- Connects a driven wheel of a 45 kg rover to its shaft.
- Datum: the wheel's middle plane, outward positive.
- Shaft: 15 mm seat with a 5 × 5 × 20 key centred on the datum, standing 2 mm proud. A 20 mm collar bears at −13. A washer, 24 across, and an M12 nut clamp from outside; the seat ends at +14.
- Wheel: two rim discs, together 8 mm thick, from −4 to +4, with a 44 mm bore. They have four 6.6 mm holes on a circle of 62, and M6 × 16 screws come in from outside.
- Room inside the rim: 88 mm in diameter.
- Torque: 12 N m at peak, both ways. Wheel load: up to 220 N.
- Rain and road salt. 10 a year.

Wheel run-out depends on bore, pilot and flange face being true to each other, so I turn all three in one chucking, from 6061-T6 bar. The keyway is broached afterwards and the flange tapped.

The key sees 12 N m / 7.5 mm = 1,600 N. On 2 mm of height and 15 mm of straight flank that is 53 MPa, which the aluminium bears.

The hub runs from −13 to +15. Its outer end stands 1 mm beyond the shaft's seat, so the nut clamps the hub and not the shaft's shoulder. The pilot is 43.94 for the 44 mm rim bore.

The flange is 76 across, inside the rim's 88, and 9 mm thick. The M6 screws, after 8 mm of rim, find 8 mm of thread. The hub stays bare, and how it stands road salt is to be tested.

The model, in build123d:

```python
"""Rear hub."""

import math
from functools import cache
from build123d import *

RIM_WEB = 4
WHEEL_PCD, WHEEL_SCREWS = 62, 4
BEARING_BORE = 15
HUB_D, HUB_FLANGE_D, HUB_BACK, REAR_HUB_END = 44, 76, -13, 15
HUB_KEY = (5, 20, 3)
ON_BASE = (Align.CENTER, Align.CENTER, Align.MIN)


def polar(pcd, count, start=0):
    return [(pcd / 2 * math.cos(a), pcd / 2 * math.sin(a)) for a in (math.radians(start + 360 * k / count) for k in range(count))]


def outline(points, plane=Plane.XY):
    with BuildSketch(plane) as sketch:
        Polygon(*points, align=None)
    return sketch.sketch


def spin(points, mode=Mode.ADD):
    """Revolves a half section of (radius, z) about z."""
    revolve(outline(points, Plane.XZ), Axis.Z, mode=mode)


def rod(d, z0, z1, mode=Mode.ADD, places=((0, 0),)):
    with Locations(*[(x, y, z0) for x, y in places]):
        Cylinder(d / 2, z1 - z0, align=ON_BASE, mode=mode)


def bore(d, z0, z1, places=((0, 0),)):
    rod(d, z0, z1, Mode.SUBTRACT, places)


def block(x, y, z, mode=Mode.ADD):
    """A box between two values on each axis."""
    with Locations((sum(x) / 2, sum(y) / 2, sum(z) / 2)):
        Box(abs(x[1] - x[0]), abs(y[1] - y[0]), abs(z[1] - z[0]), mode=mode)


def turned(section):
    outer, inner = section
    spin(outer + inner[::-1])


WHEEL_HOLES = polar(WHEEL_PCD, WHEEL_SCREWS, 45)


def hub_outside(z0, z1):
    """The pilot for the rim and the flange that it is screwed to."""
    pilot, flange = HUB_D / 2 - 0.03, HUB_FLANGE_D / 2
    line = [(pilot - 1, z1), (pilot, z1 - 1), (pilot, -RIM_WEB), (flange - 0.5, -RIM_WEB), (flange, -RIM_WEB - 0.5), (flange, HUB_BACK + 0.5), (flange - 0.5, HUB_BACK)]
    return line if z0 == HUB_BACK else line + [(HUB_D / 2 + 1, HUB_BACK), (HUB_D / 2 + 1, z0 + 0.5), (HUB_D / 2 + 0.5, z0)]


REAR_HUB_SECTION = (hub_outside(HUB_BACK, REAR_HUB_END),
                    [(BEARING_BORE / 2 + 0.51, REAR_HUB_END), (BEARING_BORE / 2 + 0.01, REAR_HUB_END - 0.5), (BEARING_BORE / 2 + 0.01, HUB_BACK + 0.5), (BEARING_BORE / 2 + 0.51, HUB_BACK)])
HUB_KEYWAY_TO = BEARING_BORE / 2 + 2.3  # DIN 6885


@cache
def make_rear_hub():
    with BuildPart() as hub:
        turned(REAR_HUB_SECTION)
        block((0, HUB_KEYWAY_TO), (-HUB_KEY[0] / 2, HUB_KEY[0] / 2), (HUB_BACK, REAR_HUB_END), Mode.SUBTRACT)
        bore(6, HUB_BACK, -RIM_WEB, WHEEL_HOLES)
    return hub.part


result = make_rear_hub()
```
